Three short shafts in a robot's wrist each run in two angular contact bearings, 12 × 32 × 10 mm. Design one sleeve that holds such a pair and goes into the aluminium wrist from outside. We use 3,000 a year.

Datum is the wrist's seating face, outward positive. The bearings' end faces lie at +6 and −32 mm. The bore in the wrist is 70 mm H7, with four M5 threads on an 82 mm circle in a 98 mm recess. A gear disc turns at +12 mm, and the M5 heads are 5 mm high.

In one of the three places the bore is only 12 mm deep. There the sleeve is also a journal: a 70 mm bearing, slipped on with retaining compound, sits from −32 to −22 mm and a seal lip runs between −21 and −14 mm. It carries 5 kN. Oil must not pass between sleeve and bore.

The journal decides the material. A seal lip would wear aluminium, so the sleeve is 42CrMo4, turned and then ground on its 70 mm outside, which serves as pilot, bearing seat and seal track in one.

Between the gear disc and the seating face there are 12 mm. With 5 mm for the screw heads, a 6 mm flange leaves 1 mm free. The flange is 94 mm across. The bearing seats are 10 mm deep at each end, with an 18 mm land of 28 mm bore between them as a shoulder for both outer rings.

The O-ring groove has to work in the shallow bore too, so it lies 5.6 to 9 mm below the flange. Its 2 mm depth squeezes a 2.5 mm cord by 20%.

Strength is no issue: 5 kN on a 15 mm overhang bends the 70 mm sleeve to about 2.3 MPa.

The part in CadQuery (millimetres):

```python
"""Bearing cartridge. z = 0 is its inner end and z points outward, so the wrist's seating face, the brief's datum, lies at z = 32."""

import cadquery as cq

EDGE = 0.5  # chamfers on turned edges
PLAY = 0.04  # comes off a spigot
PRESS = 0.02
CLEARANCE = {5: 5.5}

GROOVE_DEPTH = 2
GROOVE_WIDTH = 3.4
CARTRIDGE = 70
CARTRIDGE_BOLTS = 82
SPIGOT_LENGTH = 32
FLANGE, FLANGE_THICKNESS = 94, 6
LENGTH = SPIGOT_LENGTH + FLANGE_THICKNESS
SEAT, SEAT_DEPTH = 32 - PRESS / 2, 10  # a bearing seat at each end
BORE = 28
GROOVE_Z = 23

spigot = (
    cq.Workplane("XY")
    .circle((CARTRIDGE - PLAY) / 2)
    .extrude(SPIGOT_LENGTH)
    .faces("<Z")
    .edges()
    .chamfer(EDGE)
)
flange = (
    cq.Workplane("XY", origin=(0, 0, SPIGOT_LENGTH))
    .circle(FLANGE / 2)
    .extrude(FLANGE_THICKNESS)
    .edges("%CIRCLE")
    .chamfer(EDGE)
)

bore = cq.Workplane("XY").circle(BORE / 2).extrude(LENGTH)
inner_seat = cq.Workplane("XY").circle(SEAT / 2).extrude(SEAT_DEPTH)
outer_seat = inner_seat.translate((0, 0, LENGTH - SEAT_DEPTH))

cartridge = spigot.union(flange).cut(bore).cut(inner_seat).cut(outer_seat)

# mouths of the seats, then the shoulders between them
cartridge = cartridge.faces("<Z or >Z").edges(cq.selectors.RadiusNthSelector(0)).chamfer(EDGE)
cartridge = cartridge.edges(cq.selectors.RadiusNthSelector(0)).chamfer(EDGE)

groove = (
    cq.Workplane("XY", origin=(0, 0, GROOVE_Z))
    .circle(CARTRIDGE / 2 + 3)
    .circle(CARTRIDGE / 2 - GROOVE_DEPTH)
    .extrude(GROOVE_WIDTH)
)

# screw holes
screw_holes = (
    cq.Workplane("XY", origin=(0, 0, LENGTH + 1))
    .polarArray(CARTRIDGE_BOLTS / 2, 45, 360, 4)
    .circle(CLEARANCE[5] / 2)
    .extrude(-(FLANGE_THICKNESS + 2))
)

result = cartridge.cut(groove).cut(screw_holes)
```
